A pump shaft hangs from its coupling and needs guiding 289 mm further down, in the coolant itself. Please design the fixed half of that bearing.

Heights count upward from a ledge in the stainless holder. The holder's seat is 20.0 mm in bore and 5 mm deep above the ledge; through the ledge the bore is 18 mm. The turning half is a tungsten carbide sleeve, 15.92 mm outside, reaching from −3.9 to 7.1 mm. It turns at 3,500 rpm with about 5 N of side force. Thrust is taken by the motor.

The holder is pushed over the sleeve at assembly, where nobody can see the two meet. Coolant at 5 to 60 °C is the only lubricant, and it carries metal fines. One bearing a pump makes 8,000 a year.

Fines in the coolant will pass through this bearing, so the bush has to be as hard as they are or harder. I choose silicon carbide against the tungsten carbide sleeve. It is pressed, fired and then ground, because firing alone would not hold the running play.

The bore is 16 mm, 0.08 mm larger than the sleeve. The load is light: 5 N on 15.9 × 4.4 mm between the chamfers is 0.07 MPa, at a sliding speed of π × 0.0159 × 58.3 = 2.9 m/s. A length of 5 mm, flush with the holder, is therefore enough.

Outside it measures 19.9 mm, which leaves 0.05 mm all round for epoxy. It rests on the ledge over a width of 0.95 mm, so the glue does not have to set its height.

Both ends of the bore have a 0.3 mm chamfer. It leads the sleeve in unseen, and the bush can be bonded either way up.

CAD program (FreeCAD, mm):

```python
"""Bearing bush."""

import FreeCAD as App
import Part
from FreeCAD import Vector

BUSH = (16, 19.9, 5)
BUSH_CHAMFER = 0.3


def ring(bore, outside, length):
    return Part.makeCylinder(outside / 2, length).cut(Part.makeCylinder(bore / 2, length))


bush = ring(*BUSH)
bore_edges = [e for e in bush.Edges
              if isinstance(e.Curve, Part.Circle) and abs(e.Curve.Radius - BUSH[0] / 2) < 1e-6]
bush = bush.makeChamfer(BUSH_CHAMFER, bore_edges)

result = bush
Part.show(result)
```
